- Holds three folding legs to the column of a stool and passes the sitter's weight to them.
- Datum: the column's axis and the shoulder the part sits on, z = 0.
- Column: steel tube, 28 mm across, running on up to z = 31. A 3 mm pin enters it at z = 4, 120°.
- Legs: flat bar 18 × 5 mm, with a 0.5 mm spring washer on each side, on 5 mm rivets at radius 32, z = 10, at 60°, 180° and 300°. Folded, a leg hangs 20° outward and must go no further in; it opens 37° more.
- An M8 hand screw at z = 10, 0°, reaches through the tube to a sleeve inside.
- A height collar rests on the top face at z = 20. It must not turn; its notch at 0° is 5.4 mm wide and 4.5 mm high.
- Load: 1,500 N down on the top face; up to 1,300 N at one leg's pivot.
- 20,000 a year; sweat and knocks.

Forked ears, bosses and stops in one piece at this volume point to a zinc die casting, chromed. The bore is machined to 27.94 mm for a 0.06 mm press on the tube, and a chamfer leads it on.

Each ear is 14.6 mm wide with a slot open upward along the die's pull. The slot is 5.9 mm at the bottom, and 1° of draft opens it to about 6.2 mm at the pivot, which leaves room for the bar and its washers. The cheeks are about 4 mm thick there, so the worst leg bears on them at 1,300/(2 × 5 × 4) = 33 MPa.

A 3 mm web across the foot of each slot meets the leg's inner edge and stops it at the folded angle. A tooth 5 mm wide and 4 mm high on the top face keys the height collar. A 16 mm boss out to radius 28 gives the M8 screw its thread, and a small boss backs the pin.

CAD program (CadQuery, mm):

```python
"""Leg collar."""

from math import cos, hypot, radians, sin, tan
import cadquery as cq

tube_d = 28
collar_z, collar_r, collar_h, collar_lead = -97, 17.8, 20, 0.5
collar_bore = 27.94  # a press fit
ear_r, ear_w, ear_slot = 40, 14.6, 5.9
web_t, tooth_w, tooth_h = 3, 5, 4
pin_at = 120
pin_z = -93
pin_d = 3
pin_boss_r = 19.5
bore_draft = 1.3
lock_z = -87
lock_boss_d = 16
lock_boss_r = 28
draft = 1
core_draft = 1.8
thread = 8
tap_drill = 6.8
ears_at = (60, 180, 300)
pivot_r = 32
pivot_z = -87
leg_w = 18
leg_bend = 20
rivet_hole = 5.2


def polar(r, angle):
    return cq.Vector(r * cos(radians(angle)), r * sin(radians(angle)))


def lean(depth, angle):
    return depth * tan(radians(angle))


def radial(angle, r, z):
    """A plane whose normal points away from the column."""
    return cq.Plane(polar(r, angle) + cq.Vector(0, 0, z), xDir=(0, 0, -1), normal=polar(1, angle))


def at_ears(r):
    """A place on each ear, turned to point away from the column."""
    return [cq.Location(polar(r, angle), cq.Vector(0, 0, 1), angle) for angle in ears_at]


def core_pin(r, z, drill=tap_drill):
    """The tapered, cored lead of a hole that is drilled toward the column."""
    return cq.Solid.makeCone(
        drill / 2 - 0.2 - lean(r - 13, core_draft), drill / 2 - 0.2, r - 13,
        cq.Vector(13, 0, z), cq.Vector(1, 0, 0),
    )


def collar_casting():
    """The leg collar as it leaves the die, standing on z = 0."""
    pin_h, cored = pin_z - collar_z, collar_bore / 2 - 0.25
    stop_r = pivot_r - leg_w / 2 / cos(radians(leg_bend)) + lean(pivot_z - collar_z, leg_bend)

    slot = cq.Sketch().rect(ear_r, ear_slot).vertices().fillet(0.8).reset()
    plan = (
        cq.Sketch()
        .circle(collar_r)
        .push(at_ears(ear_r / 2))
        .rect(ear_r, ear_w)
        .reset()
        .clean()
        .vertices(cq.selectors.BoxSelector((-collar_r, -collar_r, -1), (collar_r - 0.5, collar_r, 1)))
        .fillet(2)
        .reset()
        .push(at_ears(collar_r + 0.5 + ear_r / 2))
        .face(slot, mode="s")
        .reset()
    )
    collar = cq.Workplane("XY").placeSketch(plan).extrude(collar_h, taper=draft)
    collar = (
        collar.faces(">Z").edges()
        .filter(lambda e: hypot(e.Center().x, e.Center().y) > ear_r - 1)
        .fillet(8)
    )
    collar = (
        collar.edges()
        .filter(lambda e: 2 * collar_h / 3 < e.Center().z < collar_h - 1 and e.Length() > 10)
        .fillet(1)
    )

    for angle in ears_at:  # the web across each slot stops its leg from folding further
        web = (
            cq.Workplane(cq.Plane((0, 0, 0), polar(1, angle), polar(1, angle - 90)))
            .moveTo(collar_r - 1, 0)
            .lineTo(stop_r, 0)
            .lineTo(stop_r - lean(web_t, leg_bend), web_t)
            .lineTo(collar_r - 1, web_t)
            .close()
            .extrude(ear_slot / 2 + 1, both=True)
        )
        collar = collar.union(web)

    # the tooth that keys the height collar
    tooth = (
        cq.Workplane("XY", origin=(tube_d / 2 + 0.2 + 3 / 2, 0, collar_h))
        .placeSketch(cq.Sketch().rect(3, tooth_w).vertices().fillet(0.8).reset())
        .extrude(tooth_h, taper=core_draft)
    )
    pin_boss = (
        cq.Workplane(cq.Plane(polar(pin_boss_r, pin_at), polar(1, pin_at + 90), polar(1, pin_at)))
        .moveTo(3, pin_h)
        .lineTo(3.2, 0)
        .lineTo(-3.2, 0)
        .lineTo(-3, pin_h)
        .threePointArc((0, pin_h + 3), (3, pin_h))
        .close()
        .extrude(-4)
    )
    lock_boss = cq.Solid.makeCone(
        lock_boss_d / 2 + 0.5, lock_boss_d / 2, lock_boss_r - tube_d / 2,
        cq.Vector(tube_d / 2, 0, lock_z - collar_z), cq.Vector(1, 0, 0),
    )
    bore = cq.Solid.makeCone(cored, cored - lean(collar_h, bore_draft), collar_h)
    lead = cq.Solid.makeCone(collar_bore / 2 + collar_lead, collar_bore / 2 - collar_lead, 2 * collar_lead)
    return (
        collar.union(tooth)
        .union(pin_boss)
        .union(lock_boss)
        .cut(bore)
        .cut(lead)
        .cut(core_pin(lock_boss_r, lock_z - collar_z))
    )


collar = collar_casting().cut(cq.Workplane("XY").circle(collar_bore / 2).extrude(collar_h + tooth_h))
for angle, z, d in ((0, lock_z, thread), (pin_at, pin_z, pin_d)):
    collar = collar.cut(cq.Workplane(radial(angle, 0, z - collar_z)).circle(d / 2).extrude(lock_boss_r))
for angle in ears_at:
    pivot = polar(pivot_r, angle) + cq.Vector(0, 0, pivot_z - collar_z)
    collar = collar.cut(
        cq.Workplane(cq.Plane(pivot, polar(1, angle), polar(1, angle - 90)))
        .circle(rivet_hole / 2)
        .extrude(ear_w, both=True)
    )

result = collar
```
